A suspension arm joins a robot's drive wheel to the castor behind it. Datum: its pivot axis; sizes run ahead or behind, and up.

- Pivot: a steel tube, 36 outside and 50 long, fixed in the arm.
- Gearmotor: axle 150 ahead, 11 up; pilot 62 across and 12 long, four M6 on a 64 square.
- Castor: a 10 thick steel pad joins the arm's inner face from 20 to 190 behind, its underside 54 up. The swivel is 140 behind. The 100 wheel trails by 38, turns fully and reaches 26 up.
- Spring: 19.5 inside, standing on the arm 246 ahead, 2 up.
- Rubber stops, 24 across and centred 214 ahead, at 30 down and 68 up, must end the swing at 4° each way.
- Loads: tyre, 170 across, 900 N, 31 outside the arm's middle, with 60 N m of drive torque; castor 600 N, 49 inside it.
- 300 a year, left and right.

All the interfaces lie in one upright plane, so the arm is a flat plate, laser cut from S235 and the same for both sides. The pivot tube and castor pad are welded on. The gearbox's seat is bored on the mill, because it sets the axle's position.

The plate is 12 mm thick, the length of the pilot, and needs the thickness for twist, since both wheels stand beside it. Above the pivot tube 58 mm of height remain. Tyre load and drive thrust together give about 187 N m there, or 28 MPa on that part alone.

Behind the pivot the lower edge rises to 42 mm above the axis, so the castor's wheel swings under it with 16 mm to spare.

At the stops the edges lie 14 mm below and 52 mm above the axis. Each leaves 16 mm to its rubber, which is 4° at the rubber's front edge, 226 mm ahead. A tongue, 13 × 12 mm in section, stands up inside the spring and keeps it in place.

The part in CadQuery (millimetres):

```python
"""Rocker arm, drawn flat: the sketch's x is the robot's y, to the rear, and its y is z, the height above the ground. The pivot lies at (790, 74)."""

import cadquery as cq

GAP = 0.2  # play of the pivot tube in its hole, on the diameter
CLEAR = {3: 3.4, 4: 4.5, 5: 5.5, 6: 6.6, 8: 9, 12: 13.5}
DRIVE_Y = 640
WHEEL_D = 170
GEARBOX_PILOT = 62
GEARBOX_BOLTS = 64
PIVOT_Y = 790
PIVOT_Z = 74
ARM_T = 12
ARM_R = 4
SPRING_Y = 544
SPRING_Z = 76
SPRING_TONGUE = (13, 14)
ARM = [(530, 60), (592, 60), (600, 44), (815, 44), (850, 116), (980, 116), (980, 142), (810, 156), (710, 126), (562, 126), (562, SPRING_Z), (530, SPRING_Z)]  # y, z
ROCKER_HUB = (36, 50)
AXLE_Z = WHEEL_D / 2
SIDES = (-1, 1)


def grid(dx, dy, x=0, y=0):
    """The corners of a rectangle about x, y."""
    return [(x + i * dx / 2, y + j * dy / 2) for i in SIDES for j in SIDES]


tongue = (
    cq.Workplane("XY")
    .box(SPRING_TONGUE[0], 2 * SPRING_TONGUE[1], ARM_T)
    .edges("|Z")
    .fillet(ARM_R)
    .translate((SPRING_Y, SPRING_Z, 0))
)

arm = (
    cq.Workplane("XY")
    .polyline(ARM)
    .close()
    .extrude(ARM_T / 2, both=True)
    .edges("|Z")
    .fillet(ARM_R)
    .union(tongue)
    .pushPoints([(PIVOT_Y, PIVOT_Z)])
    .circle((ROCKER_HUB[0] + GAP) / 2)
    .cutThruAll()
    .pushPoints([(DRIVE_Y, AXLE_Z)])
    .circle(GEARBOX_PILOT / 2)
    .cutThruAll()
    .pushPoints(grid(GEARBOX_BOLTS, GEARBOX_BOLTS, DRIVE_Y, AXLE_Z))
    .circle(CLEAR[6] / 2)
    .cutThruAll()
)

result = arm
```
